We need the left-hand bar that ties an exosuit's back slider to the shoulder harness, at its upper and lower ends.

Datum: the centre of the slider's base plate, on its rear face; x toward the wearer's right, y up, z rearward, mm. The bar lies on the plate, which is 123 high. M4 screws pass at (−72, ±49) and (−63.5, ±27), M3 at (−54, ±43.5) and (−54, ±53.5). The M3 ones hold brackets that stand on the bar at z 6. The brackets' liners, beside the bar, reach out to x −48. Harness bolts, M5: the lower at (−127.8, −250.5), in the bar's plane; the upper at (−140.5, 243.6, −86), its seat tilted 34° forward. If the slider drops, a 10 mm rubber buffer at x −79.5, z 3 must meet the bar squarely at y −163.5.

Each end carries 44 N fore and aft in a normal lift, 96 N in the deepest. Over a million lifts. Keep it light. 50 a year.

Thickness is set at 6 mm by the brackets' seat, so width and alloy must do the rest. I choose 7075-T6, laser cut, with the upper arm rolled forward in two easy bends of 9° and 25°.

The arms are 26 mm wide. Where the bar is drilled it widens inward to 37.5 mm, because the holes sit where the moment is greatest. I estimate 240 MPa at a hole's edge in the deepest lift, to be tested. Anodising would cut the fatigue strength there, so the bar is painted and its edges polished.

Toward the tips the moment falls, so each arm has a flute on the wearer's side, 110 × 19 × 4 mm. The two save about 45 g. At a flute's inner end, 96 N × 111 mm over 55 mm³ gives about 190 MPa. A square ledge on the sloping lower arm lands flat on the buffer.

The model, in build123d:

```python
"""Frame bar left."""

from collections import namedtuple
from math import cos, radians, sin, tan
from build123d import *

SIDES = (1, -1)
CLEAR = {2: 2.4, 2.5: 3.1, 3: 3.4, 4: 4.5, 5: 5.5}
EAR_H = 69
BACK_SLIDER_Z = 271
BACK_PLATE_H = 123
BRACKET_Y = 48.5
BRACKET_SCREWS = [(a * 54, b * 5) for a in SIDES for b in SIDES]
FRAME_OUTER, FRAME_INNER = [[(x, s * y) for s in SIDES] for x, y in ((72, 49), (63.5, 27))]
ARM_X, ARM_W, ARM_KNEE, ARM_END, ARM_R = 73, 26, 53, 11, 6
ARM_T, ROOT_X, ROOT_R, ROOT_FILLET, KNEE_R = 6, 48.5, 3, 6, 30
FLUTE_W, FLUTE_D, FLUTE_L, FLUTE_END, FLUTE_R = 19, 4, 110, 11, 1  # toward its tip each arm is hollowed on the wearer's side
UPPER_SPLAY, LOWER_SPLAY, LOWER_L = 19.5, 15.5, 205
LEDGE_X, LEDGE_H, LEDGE_R = 74, 6, 3  # a square ledge on the lower arm lands on the rubber buffer, before the sloping arm can wedge on the block that carries it
BUFFER_H = 3
Step = namedtuple("Step", "run angle radius skew", defaults=(0, 0, 0))
Strap = namedtuple("Strap", "width thick fore back holes", defaults=((), ()))
UPPER_ARM = Strap(ARM_W, ARM_T, (Step(14, -9, 60), Step(46, -25, 80), Step(122), Step(ARM_END)))
BACK_TRAVEL = (-70, 185)


def facing(origin, along, face):
    """A place with its x along a strap and its z out of the strap's face."""
    along, face = Vector(along).normalized(), Vector(face)
    return Plane(origin, along, face - along * face.dot(along)).location


def polar(radius, angle):
    return Vector(radius * cos(radians(angle)), radius * sin(radians(angle)))


def folded(step, share=1):
    """Where a fold takes the strap; a skewed fold also carries it along its own axis."""
    axis, turn = polar(1, 90 - step.skew), step.angle * share
    centre = Vector(0, 0, step.radius if step.angle > 0 else -step.radius)
    drift = axis * (step.radius * abs(radians(turn)) * tan(radians(step.skew)))
    return Pos(centre + drift) * Location((0, 0, 0), tuple(axis), -turn) * Pos(-centre)


def walk(steps):
    """The place at the end of these steps."""
    place = Location()
    for step in steps:
        place = place * Pos(step.run, 0) * folded(step)
    return place


def strap_solids(width, thick, steps):
    def section(place, skew):
        return place * Face.make_rect(width / cos(radians(skew)), thick, Plane((0, 0, 0), polar(1, 90 - skew), polar(1, -skew)))

    place = Location()
    last = section(place, 0)
    for step in steps:
        place = place * Pos(step.run, 0)
        start = section(place, step.skew)
        yield Solid.make_loft([last.outer_wire(), start.outer_wire()], ruled=True)
        if step.skew:
            yield Solid.make_loft([section(place * folded(step, k / 6), step.skew).outer_wire() for k in range(7)])
        elif step.angle:
            way = 1 if step.angle > 0 else -1
            yield Solid.revolve(start, abs(step.angle), Axis((0, 0, way * step.radius), (0, -way, 0)).located(place))
        place = place * folded(step)
        last = section(place, step.skew)


BACK_PLATE_SUNK = [(x, y + s * BRACKET_Y) for x, y in BRACKET_SCREWS for s in SIDES]
UPPER_WAY, LOWER_WAY = polar(1, 90 - UPPER_SPLAY), polar(1, LOWER_SPLAY - 90)
UPPER_KNEE, LOWER_KNEE = Vector(ARM_X, ARM_KNEE), Vector(ARM_X, -ARM_KNEE)
LOWER_TIP = LOWER_KNEE + LOWER_WAY * LOWER_L
LEDGE_Y = EAR_H / 2 + BUFFER_H - BACK_TRAVEL[0] - BACK_SLIDER_Z
ARM_ROOT = facing(UPPER_KNEE + Vector(0, 0, ARM_T / 2), UPPER_WAY, (0, 0, 1))
UPPER_TIP = ARM_ROOT * walk(UPPER_ARM.fore[:-1])
ROOT_HOLES = {4: FRAME_OUTER + FRAME_INNER, 3: [(x, y) for x, y in BACK_PLATE_SUNK if x > 0]}
FLUTES = [tip * Pos(-FLUTE_END - FLUTE_L / 2, 0, -ARM_T / 2) * Rot(180, 0, 0) for tip in (facing(LOWER_TIP + Vector(0, 0, ARM_T / 2), LOWER_WAY, (0, 0, 1)), UPPER_TIP)]


def frame_bar_outline(upper):
    """The bar in the flat, with so much of its upper arm."""
    ends = []
    for knee, way, length, splay in ((UPPER_KNEE, UPPER_WAY, upper, UPPER_SPLAY), (LOWER_KNEE, LOWER_WAY, LOWER_L + ARM_END, -LOWER_SPLAY)):
        mitre, out = Vector(ARM_W / 2, -ARM_W / 2 * tan(radians(splay / 2))), polar(ARM_W / 2, -splay)
        ends.append([knee + mitre, knee + way * length + out, knee + way * length - out, knee - mitre])
    with BuildSketch() as outline:
        Polygon(*ends[0], *ends[1][::-1], align=None)
        fillet(outline.vertices().sort_by(Axis.Y)[:2], ARM_R)
        fillet([v for v in outline.vertices() if v.X > ARM_X and abs(v.Y) < ARM_KNEE], KNEE_R)
        Polygon((LEDGE_X, LEDGE_Y), (LEDGE_X + ARM_W, LEDGE_Y), (LEDGE_X + ARM_W, LEDGE_Y + LEDGE_H + ARM_W), (LEDGE_X, LEDGE_Y + LEDGE_H), align=None)
        fillet([v for v in outline.vertices() if LEDGE_Y - 0.01 < v.Y < LEDGE_Y + ARM_W], LEDGE_R)
        with Locations((ROOT_X, 0)):
            RectangleRounded(ARM_X - ROOT_X, BACK_PLATE_H, ROOT_R, align=(Align.MIN, Align.CENTER))
        fillet([v for v in outline.vertices() if v.X > ARM_X - ARM_W / 2 and abs(abs(v.Y) - BACK_PLATE_H / 2) < 0.01], ROOT_FILLET)
        for size, points in ROOT_HOLES.items():
            with Locations(*points):
                Circle(CLEAR[size] / 2, mode=Mode.SUBTRACT)
    return outline.sketch


def flute():
    with BuildPart() as hollow:
        with BuildSketch():
            SlotOverall(FLUTE_L, FLUTE_W)
        extrude(amount=-FLUTE_D)
        fillet(hollow.edges().group_by(Axis.Z)[0], FLUTE_R)
    return hollow.part


def make_frame_bar_right():
    flat, arm, hollow = frame_bar_outline(UPPER_ARM.fore[0].run), list(strap_solids(*UPPER_ARM[:3]))[1:-1], flute()
    with BuildPart() as bar:
        extrude(flat, amount=ARM_T, dir=(0, 0, 1))
        add([ARM_ROOT * solid for solid in arm])
        with BuildSketch(Plane(UPPER_TIP)) as end:
            Rectangle(ARM_END, ARM_W, align=(Align.MIN, Align.CENTER))
            fillet(end.vertices().group_by(Axis.X)[-1], ARM_R)
        extrude(amount=ARM_T / 2, both=True)
        with Locations(UPPER_TIP, Pos(LOWER_TIP)):
            Cylinder(CLEAR[5] / 2, 3 * ARM_T, mode=Mode.SUBTRACT)
        with Locations(*FLUTES):
            add(hollow, mode=Mode.SUBTRACT)
    return bar.part


part = make_frame_bar_right()
plane = Plane.YZ

result = mirror(part, about=plane)
```
